A prosthetic forearm has a service opening of 58 x 40 mm in its curved shell. This part lies under it and carries what the wearer and the clinic touch. Sizes are from the opening's centre, x along the arm, y across it.

- Shell: 2.5 mm thick, with four M2 screws at x ±33.5, y -3.5 and 9.5.
- Power switch: 36 x 9 mm at (-1.5, 11.5), leads underneath; its 7 mm jack body reaches down at (16, 11.5).
- Data port: 20 x 8 mm at (0, -5), two 1.6 x 6 mm screws 13.5 mm apart; its ribbon passes a 7 x 4 mm grommet at (0, -14).
- Electronics box below: 64 x 41 mm about (0, 2), without the corner beyond x -25.1, y -13. It is open at the top, with this part as its lid; its flat rim lies 14.5 mm under the shell's crest, and it is hung by two 2.2 mm screws at (±26.5, -1).
- The switch, 6.8 mm high, stays below the shell's surface.
- Room inside the shell: 85 x 52 mm.
- Sweat and splashes; 12 a year.

The upper side must follow a curved shell while the underside is flat, and only a dozen are needed, so I print it in PA12.

The floor is 2 mm thick and closes the electronics box, which hangs from it. The floor's top lies 12.5 mm under the crest, which sinks the switch well below the surface. At both ends the tray is solid up to the shell, 0.05 mm from its inner curve. These blocks take the threaded inserts for the four shell screws, so the screws pull against full material.

Ledges 4.8 mm wide and 1.5 mm high run along the ends of the bay. The box's screws pass through them, where the plastic is 3.5 mm thick. The data port's screws need more thread than the floor gives, so two 4.6 mm bosses below it bring the depth to 3.5 mm. A slot under the switch, a round hole for the jack and the grommet's hole pass everything else.

The model, in build123d:

```python
"""Bay tray, drawn in its place in the forearm: the opening's centre is at X 134.5, Y -10. Z points out of the opening, and the floor's top is at Z 85."""

import math
from bisect import bisect
from functools import cache
from itertools import accumulate
from build123d import *

RUN = 0.05  # gap between the tray and the shell's inner face
COLLAR_TO = 24
SHELL_T = 2.5
SHELL_ROWS = [(COLLAR_TO, -27, 26.5, 27.3, 80.7, 2), (40, -32.5, 26.5, 24.5, 83.5, 2), (60, -37, 28.5, 21, 87, 2), (100, -46, 33, 14.5, 93.5, 2), (130, -51, 35, 11, 97, 2), (160, -55, 37.5, 7.5, 100.5, 2),
              (190, -58, 40.5, 4.5, 103.5, 2), (220, -61, 45, 1, 107, 2), (245, -62, 48, 0, 108.5, 2), (275, -60, 48, 2.5, 109.5, 2), (312, -56.5, 45, 12, 112, 2)]
BAY_X, BAY_Y, BAY_SIZE, BAY_FLOOR, TRAY_T = 134.5, -10, (58, 40), 85, 2
TRAY_Y, TRAY_SIZE, TRAY_SCREWS, LEDGE = -8, (76, 46), [(x, y) for x in (-33.5, 33.5) for y in (-3.5, 9.5)], (5, 1.5)
SWITCH_AT = (133, 1.5)
PORT_AT = (134.5, -15)
PORT_SCREWS = 13.5
JACK_X = 17.5
JACK_D = 8
GROMMET, LEDGE_SLOTS, TRAY_CORNER = (7, 4), [(-3, 7), (-22, -15.5)], (109.4, -23)
CASE_SCREWS = [(BAY_X + x, -11) for x in (-26.5, 26.5)]
CASE_TOP = BAY_FLOOR - TRAY_T


def path(points, closed=False):
    """Lines through points (u, v) or (u, v, corner radius)."""
    corners, spots = [], [Vector(p[0], p[1]) for p in points]
    for k, (p, b) in enumerate(zip(points, spots)):
        if len(p) < 3:
            corners.append([b])
            continue
        u, v = (spots[k - 1] - b).normalized(), (spots[(k + 1) % len(spots)] - b).normalized()
        half = math.radians(u.get_angle(v)) / 2
        reach = p[2] / math.tan(half)
        corners.append([b + u * reach, b + (u + v).normalized() * (p[2] / math.sin(half) - p[2]), b + v * reach])
    edges = []
    for k, corner in enumerate(corners):
        if len(corner) == 3:
            edges.append(Edge.make_three_point_arc(*corner))
        if closed or k < len(corners) - 1:
            edges.append(Edge.make_line(corner[-1], corners[(k + 1) % len(corners)][0]))
    return Wire(edges)


def outline(points):
    face = Face(path(points, closed=True))
    return face if face.normal_at().Z > 0 else -face


def prism(face, low, high, plane=Plane.XY):
    return Solid.extrude(plane.offset(low) * face, plane.z_dir * (high - low))


def block(x0, x1, y0, y1, z0, z1):
    return Solid.make_box(x1 - x0, y1 - y0, z1 - z0, Plane((x0, y0, z0)))


def rod(at, along, d, length):
    return Solid.make_cylinder(d / 2, length, Plane(at, z_dir=along))


def cut(*tools):
    add(list(tools), mode=Mode.SUBTRACT)


def oblong(w, h, r, centre=(0, 0)):
    return outline([(centre[0] + i * w / 2, centre[1] + j * h / 2, r) for i, j in ((-1, -1), (1, -1), (1, 1), (-1, 1))])


def section(x, y0, y1, z0, z1, *fullness):
    """The outline across X at x. Its fullness is 2 for an ellipse; a second one holds for the side of y1."""
    y, z, edges = (y0 + y1) / 2, (z0 + z1) / 2, []
    power = lambda t: 2 / fullness[-1 if t < math.pi / 2 else 0]
    for way in (1, -1):
        turns = [k * math.pi / 400 for k in range(401)]
        fine = [Vector(x, y + (y1 - y) * math.copysign(abs(math.cos(t)) ** power(t), math.cos(t)), z + way * (z1 - z) * (math.sin(t) ** power(t) if 0 < k < 400 else 0)) for k, t in enumerate(turns)]
        run = [0, *accumulate((b - a).length for a, b in zip(fine, fine[1:]))]
        spots = [(bisect(run, s := run[-1] * k / 12) - 1, s) for k in range(1, 12)]
        points = [fine[0], *(fine[i] + (fine[i + 1] - fine[i]) * ((s - run[i]) / (run[i + 1] - run[i])) for i, s in spots), fine[-1]]
        edges.append(Edge.make_spline(points, [Vector(0, 0, k * way * run[-1] / 12) for k in (1, -1)], parameters=list(range(13)), scale=False))
    return Wire(edges)


def dome(row, depth):
    """Rows that close an end over that depth."""
    x, y0, y1, z0, z1, n = row
    y, z = (y0 + y1) / 2, (z0 + z1) / 2
    return [(x + depth * (1 - math.sqrt(1 - f * f)), y + (y0 - y) * f, y + (y1 - y) * f, z + (z0 - z) * f, z + (z1 - z) * f, n) for f in (0.12, 0.2, 0.3, 0.4, 0.5, 0.6, 0.7, 0.8, 0.87, 0.93, 0.97, 1)]


def even(rows, count):
    """Rows at even steps, on curves through the given ones that never overshoot."""
    steps = [math.hypot(b[0] - a[0], max(abs(v - u) for u, v in zip(a[1:5], b[1:5]))) for a, b in zip(rows, rows[1:])]
    rates = [[(v - u) / h for u, v in zip(a, b)] for a, b, h in zip(rows, rows[1:], steps)]
    slopes = [rates[0], *([2 * p * q / (p + q) if p * q > 0 else 0 for p, q in zip(a, b)] for a, b in zip(rates, rates[1:])), rates[-1]]
    out = []
    for i in range(count):
        s, k = i * sum(steps) / (count - 1), 0
        while k < len(steps) - 1 and s > steps[k]:
            s, k = s - steps[k], k + 1
        t, h = s / steps[k], steps[k]
        out.append(tuple((1 + 2 * t) * (1 - t) ** 2 * a + t * (1 - t) ** 2 * h * p + t * t * (3 - 2 * t) * b + t * t * (t - 1) * h * q for a, b, p, q in zip(rows[k], rows[k + 1], slopes[k], slopes[k + 1])))
    return out


def body(rows, wall=0.0, start=0, end=0, past=0.0):
    """A smooth solid along X through rows (x, y0, y1, z0, z1, n), set in by wall. start, end: the depth of a dome there; an open end runs on by past."""
    slope = lambda k, i: ((b := rows[min(k + 1, len(rows) - 1)])[i] - (a := rows[max(k - 1, 0)])[i]) / (b[0] - a[0])
    rows = [(r[0], *(r[i] + wall * math.hypot(1, slope(k, i)) * (1 if i % 2 else -1) for i in range(1, 5)), *r[5:]) for k, r in enumerate(rows)]
    for way, depth in ((1, start), (-1, end)):
        first, *rest = rows[::way]
        first = (first[0] + way * (wall if depth else -past), *first[1:])
        rows = ((dome(first, way * (depth - wall)) if depth else [first]) + rest)[::way]
    return Solid.make_loft([section(*r) for r in even(rows, 22)])


def strike(solid, start, way):
    """The first point where a ray meets a solid, and the normal there."""
    hits = solid.find_intersection_points(Axis(start, way))
    return min(hits, key=lambda hit: (hit[0] - Vector(start)).dot(Vector(way)))


@cache
def forearm(wall=0.0):
    return body(SHELL_ROWS, wall, past=wall > 0)


@cache
def tray_screw_places():
    return [Pos(strike(forearm(), (BAY_X + x, BAY_Y + y, 150), (0, 0, -1))[0]) * Pos(0, 0, -0.4) for x, y in TRAY_SCREWS]


RIBBON_AT, JACK_AT = (PORT_AT[0], PORT_AT[1] - 9), (SWITCH_AT[0] + JACK_X, SWITCH_AT[1])

(length, width), (ledge, rise) = BAY_SIZE, LEDGE
with BuildPart() as part:
    add(prism(oblong(*TRAY_SIZE, 3, (BAY_X, TRAY_Y)), CASE_TOP, 110) & forearm(SHELL_T + RUN))
    cut(prism(oblong(length - 0.4, width + 1, 1.5, (BAY_X, BAY_Y - 0.7)), BAY_FLOOR + rise, 120), block(BAY_X - length / 2 + ledge, BAY_X + length / 2 - ledge, -40, BAY_Y + width / 2 - 2.2, BAY_FLOOR, 120))
    cut(block(90, TRAY_CORNER[0], -40, TRAY_CORNER[1], 80, 120), block(90, 180, -40, BAY_Y - width / 2, BAY_FLOOR, 120))
    cut(*(block(x - 1.2, x + 1.2, *slot, BAY_FLOOR - 0.5, BAY_FLOOR + rise) for x, _ in CASE_SCREWS for slot in LEDGE_SLOTS))  # blind slots in the ledges
    # bosses under the data port, holes for inserts, screws, grommet and jack; the switch is bonded over its own
    for x in (-PORT_SCREWS / 2, PORT_SCREWS / 2):
        add(rod((PORT_AT[0] + x, PORT_AT[1], BAY_FLOOR - 3.5), (0, 0, 1), 4.6, 2))
        cut(rod((PORT_AT[0] + x, PORT_AT[1], 80), (0, 0, 1), 1.3, 8))
    cut(*(place * rod((0, 0, 0), (0, 0, -1), 3, 7.2) for place in tray_screw_places()))
    cut(*(rod((x, y, 80), (0, 0, 1), 2.4, 10) for x, y in CASE_SCREWS))
    cut(prism(oblong(*GROMMET, 1, RIBBON_AT), 80, 90), prism(oblong(22, 5, 2, SWITCH_AT), 80, 90), rod((*JACK_AT, 80), (0, 0, 1), JACK_D - 0.6, 10))

result = part.part
```
